A router's vertical slide is a 20 mm plate with a wing on each side. Behind it run linear guides, and chips fly in past the left wing. Design a cover for the space behind that wing. It rides with the slide, 100 mm up and down.

Datum: the plate's front face, at its lower edge on the centre line. x points left, y rearward, z up.
- The wing ends at x = 178 and is 276 high. Its outer edge has M4 threads at y = 10, z = 30, 138 and 210.
- The guide blocks reach to x = 82, and the fixed tower that holds them, with its cover, to x = 86.5.
- The carriage behind starts at y = 144, screw heads included.
- A crossbar and a strut lie against the plate's front and reach out past the wing, so nothing may stand ahead of y = 0.

The load is only its own weight and vibration. It is seen from the front and must come off sideways. 150 a year.

The wing already closes the front, so the hood needs a back, an outer side, a top and a bottom. All four come from one blank of 1.5 mm DC01, laser-cut and folded: the other three walls are bent forward from the back. The corners close to a 0.4 mm gap and need no weld. Powder coat finishes it.

The back stands at y = 88 mm, 56 mm clear of the carriage. It starts at x = 90 mm, which leaves 3.5 mm to the fixed tower's cover as the slide moves. The space towards the guides stays open, but chips that fly past the wing's outer edge would have to turn round the back to reach them. From below, the gap between plate and tower lets chips in to the guides, and this hood does not close it.

Top and bottom lie 0.3 mm outside the wing's edges, so the hood slides on from the side. Three M4 screws through the outer wall hold it. The walls end flush with the plate's front, and the 4.5 mm holes let the hood sit up to 0.25 mm further back, so that its paint clears the crossbar.

CAD program (CadQuery, mm):

```python
"""Left wing hood. The origin is the brief's datum, but x points right here, so the hood lies at negative x."""

import cadquery as cq

SHEET = 1.5
CORNER_GAP = 0.3
CLEARANCE = {3: 3.4, 4: 4.5, 5: 5.5, 6: 6.6, 8: 9, 10: 11, 12: 13.5}
Z_PLATE_T = 20
WING_W = 356
WING_H = 276
HOOD_IN, HOOD_D, HOOD_SCREW_ZS = 90, 88, (30, 138, 210)

out, top, low = WING_W / 2 + SHEET, WING_H + SHEET + CORNER_GAP, -SHEET - CORNER_GAP
bend, close = 2 * SHEET, SHEET - CORNER_GAP

# Front sheet, bent back into the outer side
front_and_side = (
    cq.Workplane("XY", origin=(0, 0, low + bend))
    .moveTo(-out, 0)
    .lineTo(-out, HOOD_D - bend)
    .tangentArcPoint((bend - out, HOOD_D), relative=False)
    .lineTo(-HOOD_IN, HOOD_D)
    .lineTo(-HOOD_IN, HOOD_D - SHEET)
    .lineTo(bend - out, HOOD_D - SHEET)
    .tangentArcPoint((SHEET - out, HOOD_D - bend), relative=False)
    .lineTo(SHEET - out, 0)
    .close()
    .extrude(top - low - 2 * bend)
)

# Front sheet, bent back into the top and the bottom
top_and_bottom = (
    cq.Workplane("YZ", origin=(bend - out, 0, 0))
    .moveTo(0, low)
    .lineTo(HOOD_D - bend, low)
    .tangentArcPoint((HOOD_D, low + bend), relative=False)
    .lineTo(HOOD_D, top - bend)
    .tangentArcPoint((HOOD_D - bend, top), relative=False)
    .lineTo(0, top)
    .lineTo(0, top - SHEET)
    .lineTo(HOOD_D - bend, top - SHEET)
    .tangentArcPoint((HOOD_D - SHEET, top - bend), relative=False)
    .lineTo(HOOD_D - SHEET, low + bend)
    .tangentArcPoint((HOOD_D - bend, low + SHEET), relative=False)
    .lineTo(0, low + SHEET)
    .close()
    .extrude(out - bend - HOOD_IN)
)

# The legs are wider than their bends, to close the corners
side_leg = cq.Workplane("XY", origin=(-out, 0, low + bend - close)).box(
    SHEET, HOOD_D - bend, top - low - 2 * (bend - close), centered=False
)
flat_leg = cq.Workplane("XY", origin=(bend - close - out, 0, 0)).box(
    out - bend + close - HOOD_IN, HOOD_D - bend, SHEET, centered=False
)

screw_holes = (
    cq.Workplane("YZ", origin=(-out, 0, 0))
    .pushPoints([(Z_PLATE_T / 2, z) for z in HOOD_SCREW_ZS])
    .circle(CLEARANCE[4] / 2)
    .extrude(SHEET)
)

result = (
    front_and_side
    .union(top_and_bottom)
    .union(side_leg)
    .union(flat_leg.translate((0, 0, low)))
    .union(flat_leg.translate((0, 0, top - SHEET)))
    .cut(screw_holes)
)
```
